Each side of a harvester head has a shelf that holds one end of a delimbing knife's fixed pin, which makes 120 a year. Taking y from the head's middle and depth from the back plate's underside, the 38.1 mm pin stands at y 215, depth 193; the spine's wall, to which the shelf joins, is at y 68, and a keeper plate is held by two M10 screws at y 193 and 237, depth 151. A limb caught at the knife's tip loads the pin's seat with about 50 kN, and during assembly a cylinder pin with a 38 mm head must pass lengthwise through the shelf at y 150, depth 75. On the head's left side the two 12 mm hoses of a knife's cylinder also run through the shelf, near y 105 and 119, depth 50 to 80.

The seat's load decides the thickness. In 25.4 mm plate, 50 kN on a 38.1 mm pin presses with 52 MPa, which S355 takes without the hole growing oval. The outline leaves at least 33 mm of steel round the seat.

The shape is flat, so it is laser-cut from plate. The seat is drilled and honed to 38.15 mm in line with the pin's other seat after welding; a cut hole would be neither round nor aligned. The keeper's two M10 threads are tapped straight into the plate.

A window of 96 × 58 mm with 18 mm corners lets the cylinder pin and the hoses through. Its edge clears the pin's head by 1 mm. Two 8 mm holes locate the plate in the welding jig; they are drilled, as a laser cuts no true hole so small in plate this thick.

The model, in CadQuery:

```python
"""Lower shelf. The sketch's x is the distance from the head's middle, its y the height over the head's tilt axis.
The back plate's underside lies at -74.7, so a depth d under it stands at -74.7 - d."""

import cadquery as cq

T13 = 12.7
T16 = 15.88
T25 = 25.4
BACK = -62  # the back plate's outer face
UNDER = BACK - T13
FOOT = -250  # the spine's edge, on which the front plate lies
FRONT = FOOT - T16
SPINE = 55  # half the channel's width
FLANK = SPINE + T13
FRAME_HALF = 243
LUG_TIP = -174
JIG_HOLE, JIG_HOLES = 8, {"lower": [(100, -230), (225, -150)]}  # locate plates for welding and milling
KNIFE_PIN = 38.1
KNIFE_SEAT = KNIFE_PIN + 0.05  # in the shelves
KEEPER_SCREWS = [(42, -22), (42, 22)]
LOWER = dict(pivot=(215, -268))


def outline(corners, thickness):
    """A plate through corners (x, y), or (x, y, radius) where they are rounded."""
    body = cq.Workplane("XY").polyline([c[:2] for c in corners]).close().extrude(thickness)
    for corner in corners:
        if len(corner) > 2:
            x, y, radius = corner
            body = body.edges("|Z").edges(cq.selectors.NearestToPointSelector((x, y, thickness / 2))).fillet(radius)
    return body


def window(x0, x1, y0, y1, radius):
    return outline([(x0, y0, radius), (x1, y0, radius), (x1, y1, radius), (x0, y1, radius)], T25)


def keeper_screws(y, z):
    return [(y + aside, z + back) for back, aside in KEEPER_SCREWS]


y, z = LOWER["pivot"]
plate = outline([(FLANK, FOOT + 10), (FLANK + 0.5, FOOT), (FLANK + 0.5, FRONT), (125, FRONT - 6, 60), (y + 5, z - 66, 50), (y + 68, z - 18, 50), (268, -130, 200), (276, 17, 6), (258, 17, 6), (FRAME_HALF + 0.5, -30, 40),
                 (FRAME_HALF + 0.5, UNDER), (FLANK, UNDER)], T25)
plate = (
    plate.cut(window(94, 190, LUG_TIP + 4, -112, 18))
    .faces(">Z")
    .workplane(origin=(0, 0, T25))
    .pushPoints([LOWER["pivot"]])
    .hole(KNIFE_SEAT)
    .pushPoints(keeper_screws(y, z))
    .hole(10)
    .pushPoints(JIG_HOLES["lower"])
    .hole(JIG_HOLE)
)

result = plate
```
